- Joins a wheel's hub motor to two wishbones, one above the other.
- Datum: the lower pin's axis. The upper pin is parallel, 160 mm above. Both are 10 mm.
- The wishbones' outer eyes are 28 mm in diameter and 89.5 mm long over their bush flanges.
- Both wishbones rise inboard at 30° as the rover stands. The upper one's bent tube is 16.7 mm from its pin's axis at 45 mm to either side of the middle.
- Hub motor: flat flange 25 mm outboard of the pins, axis 27 mm above the lower pin, four M8 threads on a 40 mm square, and a 24 mm spigot 4 mm long.
- Wheel load: 1.1 kN up, 190 mm outboard of the pins, with 0.7 kN outward at the ground, 183 mm below the lower pin.
- The motor's torque peaks at 160 N m.
- Mud, stones and rain.
- Eight a year.

One folded channel can hold both pins and the motor, with no weld. The blank is laser-cut from 5 mm S420MC and folded twice. The pin holes are drilled in line afterwards, because folding would shift holes cut in the flat.

The channel is 90 mm wide inside, so the eyes have 0.5 mm of play. Its web's inner face is 20 mm from the pins. The M8 button heads stand 4.4 mm inside it and clear the 14 mm radius of the lower eye by at least 1.6 mm, which is why the web isn't closer.

The upper pin takes (1.1 x 190 + 0.7 x 183) / 160 = 2.1 kN outward, which is 2.4 kN along its sloping wishbone. At the upper motor screws, 113 mm below, that is about 240 N m. The section there has some 3,800 mm3, so it sees about 63 MPa. The flanges run 14 mm past the pins to give that depth, and their corners are cut off at 10 mm, which clears the upper wishbone's tube by 1 mm.

The web would be too weak in S235. The motor heels on the upper edge of its 76 mm flange, 248 mm above the ground, with 1.1 x 165 + 0.7 x 248 = 355 N m, so the lower screws pull about 2.8 kN each, 25 mm from the channel's flanges. Some 50 mm of web carries each pull; it has 208 mm3 and sees about 335 MPa, where S235 yields at 235 MPa. So the blank is S420MC, which yields at 420 MPa and still folds at the 5 mm inner radius.

The model, in build123d:

```python
"""Upright."""

import math
from typing import NamedTuple
from build123d import *

Y = Vector(0, 1, 0)
PITCH = {3: 0.5, 4: 0.7, 5: 0.8, 6: 1, 8: 1.25, 10: 1.5, 22: 1, 32: 1.5, 40: 1.5, 50: 1.5}
CORE = {3: 2.5, 4: 3.3, 5: 4.2, 6: 5, 8: 6.8}  # tap drills
CLEAR = {3: 3.4, 4: 4.5, 5: 5.5, 6: 6.6, 8: 9, 10: 11}
LEAD_IN = 0.5


class Bore(NamedTuple):
    """Like holes: their mouths, the way into the metal, diameter, depth and how they are made (drill, tap, ream, mill or fit)."""

    at: list
    way: Vector
    d: float
    depth: float
    kind: str = "drill"
    through: bool = True


def grid(xs, ys):
    return [(x, y) for x in xs for y in ys]


def corners(w, h, at=(0, 0)):
    return grid((at[0] - w / 2, at[0] + w / 2), (at[1] - h / 2, at[1] + h / 2))


def at_y(points, y, z=0):
    return [(u, y, v + z) for u, v in points]


def toward(point, way):
    return Location(Plane(origin=point, z_dir=way))


def polygon(points, plane=Plane.XY):
    return plane * Face(Wire.make_polygon([Vector(*p) for p in points]))


def spun(profile):
    """A solid of revolution about z, from (radius, z) corners."""
    return Solid.revolve(polygon(profile, Plane.XZ), 360, Axis.Z)


def bore_profile(b):
    r, point = b.d / 2, math.tan(math.radians(20))
    if b.kind == "tap" and not b.through:
        core, end = CORE[b.d] / 2, b.depth + 3 * PITCH[b.d]
        return [(0, 0), (r, 0), (r, b.depth), (core, b.depth), (core, end), (0, end + core * point)]
    if b.kind == "ream" and not b.through:
        return [(0, 0), (r, 0), (r, b.depth), (r - 0.1, b.depth), (r - 0.1, b.depth + 1), (0, b.depth + 1 + (r - 0.1) * point)]
    if b.kind == "fit":
        return [(0, 0), (r + LEAD_IN, 0), (r, LEAD_IN), (r, b.depth), (0, b.depth)]
    return [(0, 0), (r, 0), (r, b.depth), (0, b.depth)]


def drill(bores):
    """Cuts the holes out of the piece that is being built."""
    if bores:
        add([toward(p, b.way) * tool for b in bores for tool in [spun(bore_profile(b))] for p in b.at], mode=Mode.SUBTRACT)


def boss(d, z0, z1, at=((0, 0),), plane=Plane.XY, mode=Mode.ADD):
    """Round bosses, or round cuts, between two heights over a plane."""
    extrude([plane.offset(min(z0, z1)) * Pos(*p) * Face(Wire.make_circle(d / 2)) for p in at], amount=abs(z1 - z0), dir=plane.z_dir, mode=mode)


def pad(wire, z0, z1, plane=Plane.XY, mode=Mode.ADD):
    extrude(plane.offset(min(z0, z1)) * Face(wire), amount=abs(z1 - z0), dir=plane.z_dir, mode=mode)


def folded(points, t, r):
    """The section of a bent sheet of thickness t, from the corners of its outer face, anticlockwise; r is the inner radius."""
    points = [Vector(*p) for p in points]
    ways = [(b - a).normalized() for a, b in zip(points, points[1:])]
    inward = [Vector(-w.Y, w.X) for w in ways]
    inner = [points[0] + inward[0] * t, *(p + (a + b) * t for p, a, b in zip(points[1:], inward, inward[1:])), points[-1] + inward[-1] * t]
    face = polygon(points + inner[::-1])
    for line, radius in ((points, r + t), (inner, r)):
        face = face.fillet_2d(radius, [v for v in face.vertices() if any((Vector(v) - p).length < 1e-6 for p in line[1:-1])])
    return face.outer_wire()


def about(at, points):
    return [(at[0] + u, at[1] + v) for u, v in points]


TYRE_D = 420
LOWER_Z = 278
PIVOTS_APART = 160
WISHBONE = 190
DROOP = 30
PIN = 10.2
UPRIGHT_T, UPRIGHT_W, UPRIGHT_WEB, UPRIGHT_LIP, UPRIGHT_END, UPRIGHT_CORNER = 5, 90, 20, 14, 17, 10  # sheet S420MC; in S235 the web would yield
OUTER_Z = LOWER_Z - WISHBONE * math.sin(math.radians(DROOP))
HUB_UP = TYRE_D / 2 - OUTER_Z
HUB_SCREWS = corners(40, 40)


def pin_bore(half, at=((0, 0),), d=PIN, kind="drill"):
    return [Bore(at_y(at, -half), Y, d, 2 * half, kind)]


UPRIGHT_BORES = pin_bore(UPRIGHT_W / 2 + UPRIGHT_T, [(0, 0), (0, PIVOTS_APART)])

half, web = UPRIGHT_W / 2 + UPRIGHT_T, UPRIGHT_WEB + UPRIGHT_T
with BuildPart() as upright:
    pad(folded([(-UPRIGHT_LIP, -half), (web, -half), (web, half), (-UPRIGHT_LIP, half)], UPRIGHT_T, UPRIGHT_T), -UPRIGHT_END, PIVOTS_APART + UPRIGHT_END)
    chamfer(upright.edges().filter_by(Axis.Y).group_by(Axis.X)[0], UPRIGHT_CORNER)
    boss(CLEAR[8], UPRIGHT_WEB, web, about((0, HUB_UP), HUB_SCREWS), Plane.YZ, Mode.SUBTRACT)
    boss(24.3, UPRIGHT_WEB, web, [(0, HUB_UP)], Plane.YZ, Mode.SUBTRACT)
    drill(UPRIGHT_BORES)

result = upright.part
```
